Please design the steered leg that carries a drone's nose wheel. Heights are along the steering axis, from the wheel's centre; the axis passes through the middle of the wheel.

- Wheel: tyre 72 × 22 mm; hub 16 mm wide, plain bore for a 5 mm axle. Collars, 5 mm wide with M3 set screws, keep it in place on both sides with 0.3 mm of play.
- A plain bearing, bored to suit you, reaches from 126 to 150 mm. Another such collar runs just under it and takes the thrust.
- The steering arm's hub is clamped by a set screw between 156 and 163.5 mm. With the wheel straight ahead, the screw comes from the front.

The wheel steers 30° each way. A hard landing gives 37 N upward and 37 N rearward at the axle. The leg should spring back from knocks and be quick to replace. 100 a year.

The wheel's bore asks for a 5 mm axle, so I bend leg and axle from one length of 5 mm spring wire. No joint can work loose, and the wire is the spring. 301 stainless in spring temper needs no plating.

The upper part lies on the steering axis. Two bends of 55° carry the wire 24 mm sideways past the tyre, which clears it by about 10 mm, and a 90° bend brings it back through the hub. All three have a 10 mm radius and lie in one plane, so the bending is simple.

Four flats, 0.4 mm deep, are ground where the set screws bite: for the steering arm, the thrust collar and both wheel collars. They stop arm and collars from slipping. The weakest place is the flat under the bearing: 37 N × 123 mm on 11.1 mm³ is about 410 MPa, well within spring wire's reach.

The part in CadQuery (millimetres):

```python
"""Nose strut; y points forward."""

import math
import cadquery as cq

PLAY = 0.2  # under the steering arm's hub, and over the thrust collar
THICK_PLY = 6
EAR_DROP = 7.5
ARM_RISE = 6
HUB_W = 16
AXLE_D = 5
COLLAR_L = 5
END_PLAY = 0.3
COLLAR_REACH = (HUB_W + COLLAR_L) / 2 + END_PLAY  # from the middle of the wheel
FLAT, FLAT_L = 0.4, 4  # ground under every set screw
STRUT_R, STRUT_JOG, STRUT_OFFSET, STRUT_KNEE, STRUT_END = 10, 55, 24, 54, 14  # bend radius, angle and offset of the jog, its height, the axle's end
NOSE_PLATE_Z = 150
STRUT_BLOCK = (34, 20, 24)
STEERING_Z = NOSE_PLATE_Z + EAR_DROP + ARM_RISE  # top of the strut and of the steering arm's hub
STEERING_HUB = NOSE_PLATE_Z + THICK_PLY + PLAY
STEERING_HUB_H = STEERING_Z - STEERING_HUB
THRUST_COLLAR_Z = NOSE_PLATE_Z - STRUT_BLOCK[2] - PLAY - COLLAR_L / 2

STRUT_FLATS = [(0, STEERING_Z - STEERING_HUB_H / 2), (0, THRUST_COLLAR_Z), (COLLAR_REACH, 0), (-COLLAR_REACH, 0)]
STRUT_LINE = [(0, STEERING_Z), (0, STRUT_KNEE), (-STRUT_OFFSET, STRUT_KNEE - STRUT_OFFSET / math.tan(math.radians(STRUT_JOG))),
              (-STRUT_OFFSET, 0), (STRUT_END, 0)]

# What is ground off a 5 mm rod under the set screws.
screw_flats = (
    cq.Workplane("XZ", origin=(0, AXLE_D, 0))
    .pushPoints(STRUT_FLATS)
    .rect(FLAT_L, FLAT_L)
    .extrude(AXLE_D / 2 + FLAT)
)

path = cq.Wire.makePolygon([cq.Vector(x, 0, z) for x, z in STRUT_LINE]).fillet(STRUT_R)

strut = (
    cq.Workplane("XY", origin=(0, 0, STEERING_Z))
    .circle(AXLE_D / 2)
    .sweep(path)
    .cut(screw_flats)
)

result = strut
```
